Two of these blades make one clockwise rotor of a 2.1 kg quadcopter; two such rotors are fitted, so we need 12,000 a year.

Each blade swings freely on a 4 mm shoulder screw, 10 mm from the rotor's axis, to fold for storage and straighten in flight. It is held between two flat faces 3.6 mm apart, with a 0.6 mm spring washer on top. The tip may reach 168 mm from the axis; the nearest rotor, of the same size, has its axis 342 mm away.

In hover a blade lifts 2.6 N at about 3,700 rpm, and up to 5.5 N when climbing. Top speed is 6,300 rpm. It flies in rain and frost and gets pushed aside by hand-sized rubber pads. Low weight and good balance between pieces matter.

Equal weight from piece to piece speaks for a mould, and the pull at speed for a filled plastic: PA6-GF30.

The root is a disc of 12 mm, 3 mm thick, with a 4.2 mm hole, so it turns on the screw under the washer's light friction. The blade ends 155 mm from its pivot, which leaves about 12 mm to the next rotor's tips.

Chord grows to 31 mm at 62 mm from the pivot and falls to 6 mm at the tip. Pitch falls from 20° to 8°, because the outer parts move faster. Thickness goes from 2.4 to 1 mm, which keeps weight near the root.

A blade of about 6.8 g, centred 77 mm from the axis, pulls with some 230 N at 6,300 rpm: about 16 MPa in the neck's 14 mm². Beyond the root the blade rises by 2°, so this pull offsets part of the lift's bending. What remains in the neck is to be tested.

The model, in build123d:

```python
"""Blade cw."""

import functools
import math
from build123d import *

BLADE_ROOT_T = 3
BLADE = [(4, 7, 0, 0, 2.4), (12, 9, 0, 1, 2.2), (24, 16, 0, 9, 2.1), (42, 29, 2, 20, 2.1), (62, 31, 2, 17, 2), (88, 27, 1, 13, 1.8),
         (115, 21, 1, 11, 1.5), (140, 14, 3, 9, 1.2), (155, 6, 7, 8, 1)]  # radius from the pivot, chord, sweep, pitch angle, thickness
Z = Vector(0, 0, 1)
CUT = Mode.SUBTRACT


def tan(degrees):
    return math.tan(math.radians(degrees))


def rod(d, start, way, length, draft=0):
    """A cylinder, or with draft a cone that narrows along its way."""
    plane = Plane(start, z_dir=way)
    return Solid.make_cone(d / 2, d / 2 - length * tan(draft), length, plane) if draft else Solid.make_cylinder(d / 2, length, plane)


def holes(d, starts, way, depth, draft=0):
    add([rod(d, start, way, depth, draft) for start in starts], mode=CUT)


def eased(rows, count):
    """More rows, on curves that pass through the given ones without overshooting."""
    steps = [math.dist(a, b) for a, b in zip(rows, rows[1:])]
    rates = [[(v - u) / h for u, v in zip(a, b)] for a, b, h in zip(rows, rows[1:], steps)]
    slopes = [rates[0], *([2 * p * q / (p + q) if p * q > 0 else 0 for p, q in zip(a, b)] for a, b in zip(rates, rates[1:])), rates[-1]]
    out = []
    for i in range(count):
        s, k = i * sum(steps) / (count - 1), 0
        while k < len(steps) - 1 and s > steps[k]:
            s, k = s - steps[k], k + 1
        t, h = s / steps[k], steps[k]
        out.append([(1 + 2 * t) * (1 - t) ** 2 * a + t * (1 - t) ** 2 * h * p + t * t * (3 - 2 * t) * b + t * t * (t - 1) * h * q
                    for a, b, p, q in zip(rows[k], rows[k + 1], slopes[k], slopes[k + 1])])
    return out


def oval(middle, wide, up, below, above, fullness, count=20):
    """A closed section about its middle: an ellipse at a fullness of 2."""
    points = []
    for k in range(count):
        c, s = math.sin(2 * math.pi * k / count), -math.cos(2 * math.pi * k / count)
        reach = (abs(c) ** fullness + abs(s) ** fullness) ** (-1 / fullness)
        points.append(Vector(middle) + wide * (c * reach) + up * (s * reach * (above if s > 0 else below)))
    return Wire([Edge.make_spline(points, periodic=True, parameters=list(range(count + 1)))])


def blade_sections():
    for r, chord, sweep, pitch, thick in eased(BLADE, 24):
        c, s = math.cos(math.radians(pitch)), math.sin(math.radians(pitch))
        middle = Vector(r, -sweep, BLADE_ROOT_T / 2 + max(r - 12, 0) * tan(2))
        yield oval(middle, Vector(0, c, s) * (chord / 2), Vector(0, -s, c), 0.4 * thick, 0.6 * thick, 2.2, 12)


@functools.cache
def make_blade_ccw():
    with BuildPart() as blade:
        add(Solid.make_loft(list(blade_sections())))
        add(rod(12, (0, 0, 0), Z, BLADE_ROOT_T))
        holes(4.2, [(0, 0, 0)], Z, BLADE_ROOT_T)
    return blade.part


part = make_blade_ccw()
plane = Plane.XZ

with BuildPart() as other:
    add(mirror(part, plane, mode=Mode.PRIVATE))

result = other.part
```
